Four supports carry a robot's 6 mm base plate above its frame. At each point an M8 bolt comes down through the plate into a steel boss 20 mm in diameter. The plate's underside must stand 16 mm above the boss.

A 3 mm plastic cover lies level with the boss's top face and has a 16.5 mm hole there. The support has to pass through it and keep the cover from lifting, without squeezing it.

The bolt clamps with about 10 kN, far more than the weight and tilt of the arm above. Twenty a year, indoor use.

The clamp force should run through metal only, because plastic under a bolt creeps and the joint goes slack. So the part is a stepped bush, turned in one piece from 6061-T6.

Its lower 3.3 mm is 16 mm in diameter, goes through the cover's hole and stands on the boss. Above that it widens to 25 mm. The step holds the cover down with 0.3 mm of play: a 3 mm sheet can rise that far and no further, and there is room for a sheet up to 10% over its 3 mm. A step level with the cover's top would leave no play: a sheet only 0.1 mm too thick would be squeezed, and take clamp force before the foot stands on the boss. The wide part also gives the base plate a broad seat. Total length is 16 mm, and the 9 mm bore clears the bolt.

The foot is the weakest place. Inside its 0.5 mm chamfer the ring measures 15 mm outside and 9 mm inside, or 113 mm². At 10 kN that is 88 MPa, well below the alloy's yield of about 240.

The part in CadQuery (millimetres):

```python
"""Seat adapter."""

import cadquery as cq

CLEAR = {3: 3.4, 4: 4.5, 5: 5.5, 6: 6.6, 8: 9, 10: 11}  # ISO 273, medium
LEAD, EASE = 0.5, 0.3  # lead-in chamfers, and those of small holes and edges
FRAME_TOP = 270
BOSS_H = 10
COVER_Z = FRAME_TOP + BOSS_H
COVER_T = 3
COVER_PLAY = 0.3  # under the step, for a sheet up to 10% too thick
PLATE_T = 6
PLATE_TOP = 302
ADAPTER_D, ADAPTER_SPIGOT = 25, 16

ADAPTER_L = PLATE_TOP - PLATE_T - COVER_Z
ADAPTER_STEP = COVER_T + COVER_PLAY

spigot = (
    cq.Workplane("XY")
    .circle(ADAPTER_SPIGOT / 2)
    .extrude(ADAPTER_STEP)
    .faces("<Z")
    .edges()
    .chamfer(LEAD)
)

result = (
    cq.Workplane("XY", origin=(0, 0, ADAPTER_STEP))
    .circle(ADAPTER_D / 2)
    .extrude(ADAPTER_L - ADAPTER_STEP)
    .edges("%CIRCLE")
    .chamfer(EASE)
    .union(spigot)
    .faces(">Z")
    .workplane(origin=(0, 0, ADAPTER_L))
    .hole(CLEAR[8])
)
```
